We need a spacer between the inner rings of two 6205 bearings in a wheel hub, 400 a year. The rings have a 25 mm bore, are 33.6 mm outside, and stand 22.8 mm apart.

A fixed 25 mm axle with a 1.5 mm chamfer goes through them. An M6 screw at its end then clamps rings and spacer with about 7 kN. The hub turns round all this at up to 100 rpm, in grease. Between the outer rings it carries a spacer of its own, of the same length, with a 45 mm bore.

The hub is assembled on the bench with its bearings and both spacers, and the axle is pushed in afterwards. Your part is out of sight and out of reach by then, so it has to wait where the axle can find it.

A plain sleeve would do for the clamping, but it would drop inside the hub before the axle arrives, and the axle would hit its end. So the sleeve has a collar at mid-length, 44.4 mm across and 6 mm wide. In the 45 mm bore around it, the part can sag by only 0.3 mm. The axle's chamfer and a 0.5 mm chamfer in the spacer's bore bridge that.

Once the axle is in, the spacer is centred by its 25.2 mm bore, and the collar runs clear of the turning ring.

The sleeve is 31 mm outside, inside the rings' 33.6 mm. Its section is 256 mm², so 7 kN gives 27 MPa, low for stainless 303. It is turned from bar and faced to 22.8 mm. The outer spacer is matched to that length, so the bearings aren't strained against each other.

The part in build123d (millimetres):

```python
"""Bearing spacer."""

from build123d import *

LEAD_IN = 0.5
WHEEL_BEARING = (25, 52, 15, 33.6)  # 6205: bore, outside, width, inner ring
HUB_L = 53
END_FLOAT = 0.2  # between wheel gear and inner bearing, so that the gear's screws can't strain the bearings
SPACER_D, SPACER_L = 31, HUB_L - 2 * WHEEL_BEARING[2] - END_FLOAT
SPACER_COLLAR = (44.4, 6)
UP = (Align.CENTER, Align.CENTER, Align.MIN)


def disc(diameter, low, high, mode=Mode.ADD):
    with Locations((0, 0, low)):
        Cylinder(diameter / 2, high - low, align=UP, mode=mode)


def rims(builder, *which):
    """The round edges about the z axis, each given as (diameter, height)."""
    return [e for e in builder.edges().filter_by(GeomType.CIRCLE) for d, z in which if abs(2 * e.radius - d) < 0.005 and (e.arc_center - Vector(0, 0, z)).length < 0.005]


bore = WHEEL_BEARING[0] + 0.2
with BuildPart() as spacer:
    disc(SPACER_D, 0, SPACER_L)
    disc(SPACER_COLLAR[0], (SPACER_L - SPACER_COLLAR[1]) / 2, (SPACER_L + SPACER_COLLAR[1]) / 2)  # keeps it on the axis until the axle is in
    Hole(bore / 2)
    chamfer(rims(spacer, (bore, SPACER_L)), LEAD_IN)

result = spacer.part
```
